The charging handle of a switch needs a fixed stop for both ends of its 50° swing. The handle's steel arm turns about an axis square to a 3.04 steel plate. Taking the plate's outer face as datum, the arm lies between 19.6 and 24.3 out. It has a curved slot 16 wide at 45 from the axis, whose end centres are 48.8° apart; the stop stands in it. Someone may haul on the handle with 250 N at 200 from the axis, so allow 1.1 kN at the slot. The plate may be drilled to suit, but a lever swings close behind it, so nothing may stand proud there. The stop must never loosen. 1,000 a year.

The load acts in the middle of the arm, 22 from the plate, and tries to tip the post: 1.1 kN × 22 = 24 N m.

A body of 15 diameter leaves 1 mm in the slot, which turns 48.8° between end centres into the 50° wanted. It ends level with the arm's outer face. Just above its foot it sees about 60 MPa.

The foot is a flange 24 across and 4 thick. Tipping about its edge pulls the 10 mm shank with 24 / 0.012 = 2 kN, or 26 MPa. With no flange the pull would be 3.2 kN, and the thin plate would be loaded over a smaller circle.

The shank is riveted over into a 13 mm countersink, flush inside, so nothing can unscrew or touch the lever. That calls for ductile steel: S235, turned and zinc-plated.

CAD program (build123d, mm):

```python
"""Stop post."""

from build123d import *

SHEET = 3.04
LINK_T = 4.76
DRAFT = 1
BREAK = 0.3
ZERO = Vector(0, 0)
PLATE_X = 44
PLATE_OUT = PLATE_X + SHEET
HANDLE_X = -69
ARM_X = HANDLE_X - LINK_T / 2
POST_BODY = 15
POST_FLANGE = (24, 4)
POST_D = 10
POST_HEAD = 13


def side(x=0):
    return Plane.YZ.offset(x)


def discs(plane, d, *centres):
    with BuildSketch(plane) as sketch:
        with Locations(*(centres or [ZERO])):
            Circle(d / 2)
    return sketch.sketch


def outline(plane, *corners):
    """A polygon; a third number rounds that corner."""
    corners = [Vector(corner) for corner in corners]
    points = [Vector(corner.X, corner.Y) for corner in corners]
    anticlockwise = sum(a.cross(b).Z for a, b in zip(points, points[1:] + points[:1])) > 0
    with BuildSketch(plane) as sketch:
        Polygon(*(points if anticlockwise else points[::-1]), align=None)
        for point, corner in zip(points, corners):
            if corner.Z:
                fillet(sketch.vertices().sort_by_distance(point)[0], corner.Z)
    return sketch.sketch


def drafted(sketch, amount, angle=DRAFT, mode=Mode.ADD):
    """An extrusion that narrows as it goes."""
    extrude([face if amount > 0 else -face for face in sketch.faces()], abs(amount), taper=angle, mode=mode)


def lathe(start, *steps, bore=0, axis=Axis.X):
    """Round work from start along the axis, by steps of (diameter, where it ends); both ends are chamfered."""
    points = [(at, d / 2) for (d, end), begin in zip(steps, [start, *(end for _, end in steps)]) for at in (begin, end)]
    (a, ra), (b, rb), r = points[0], points[-1], bore / 2
    inside = [(b, r + BREAK), (b - BREAK, r), (a + BREAK, r), (a, r + BREAK)] if bore else [(b, 0), (a, 0)]
    plane = Plane(ZERO, x_dir=axis.direction, z_dir=(1, 0, 0) if axis.direction.Z else (0, 0, 1))
    revolve(outline(plane, (a, ra - BREAK), (a + BREAK, ra), *points[1:-1], (b - BREAK, rb), (b, rb - BREAK), *inside), axis)


riveted = True

sink = (POST_HEAD - POST_D) / 2
upset = sink * ((POST_HEAD**2 + POST_HEAD * POST_D) / POST_D**2 - 2) / 3  # the length of shank that fills the countersink
with BuildPart() as part:
    lathe(-SHEET - (0 if riveted else upset), (POST_D, 0), POST_FLANGE, (POST_BODY, -PLATE_OUT - ARM_X))
    if riveted:
        drafted(discs(side(-SHEET), POST_HEAD), sink, 45)

result = part.part
```
